This crank presses a road roller onto the lower run of a crawler's track belt. A spring pulls its upper end towards the middle of the track. All places are from the pivot; "in" means towards the middle of the track.
- Pivot: a flanged bronze bush, 12 mm outside, on a shoulder 10 mm long. The bush has a 1 mm flange.
- Roller axle: 10.04 mm knurled end, 65 mm in and 40.9 mm down. The roller's middle lies 51 mm to the side of the crank.
- Spring post: M6 screw, 5 mm in and 37 mm up, screwed into the crank and locked with a thin nut.
- Upper stop: a 12 mm round post, 30 mm out and 29 mm up, to be met after a swing of about 30°.
- Lower stop: a 4 mm pin, 18 mm in and 28 mm down, which must stay about 1 mm clear in normal running.
- Worst load: 180 N upward on the roller.
- Spray and grit; 800 a year.

Three holes and two stops in one plane make this a flat plate: 6061-T6, laser-cut, with two of the holes reamed afterwards because bush and axle are press fits. The third, for the spring post, is drawn at the full 6 mm of its thread; it is drilled 5 mm and tapped M6. It is 8 mm thick, which with the bush's flange fills 9 of the shoulder's 10 mm.

Two straight arms, 22 mm wide with round ends, join the holes. The 11 mm end radius brings the upper arm against its post after just under 30°, and the same half-width leaves 1.1 mm to the lower pin. A 10 mm fillet eases the inner corner between the arms.

With 180 N on the roller and the crank against its stop, the lever is about 77 mm, so the section through the pivot hole bends at 13.8 N m / 540 mm³ = 26 MPa. The roller's 51 mm offset twists the arm as well, with about 25 MPa of shear. Both are small for 6061-T6.

The part in CadQuery (millimetres):

```python
"""Rocker."""

import math

import cadquery as cq

B6000 = (10, 26, 8)
AXLE_Z = 73
TOOTH_H = 2.5
PULLEY_D = 131.7
PIVOT_X = 127
ROCKER_T = 8
ROCKER_R = 11
ROLLER_D = 45
ROLLER_X = 62
ROLLER_Z = AXLE_Z - PULLEY_D / 2 + TOOTH_H + ROLLER_D / 2
ROCKER_FOOT, ROCKER_TOP = (ROLLER_X - PIVOT_X, ROLLER_Z - AXLE_Z), (-5, 37)
BUSH_D = 12
POST_D = 6


def arm(end):
    x, y = end
    return (
        cq.Workplane("XY")
        .center(x / 2, y / 2)
        .slot2D(math.hypot(x, y) + 2 * ROCKER_R, 2 * ROCKER_R, math.degrees(math.atan2(y, x)))
        .extrude(ROCKER_T)
    )


rocker = (
    arm(ROCKER_FOOT)
    .union(arm(ROCKER_TOP))
    .edges("|Z")
    .edges(cq.selectors.NearestToPointSelector((-ROCKER_R, ROCKER_R / 2, ROCKER_T / 2)))
    .fillet(10)
)
rocker = (
    rocker.faces(">Z")
    .workplane(origin=(0, 0, 0))
    .pushPoints([(0, 0)])
    .hole(BUSH_D)
    .pushPoints([ROCKER_FOOT])
    .hole(B6000[0])
    .pushPoints([ROCKER_TOP])
    .hole(POST_D)
)

result = rocker
```
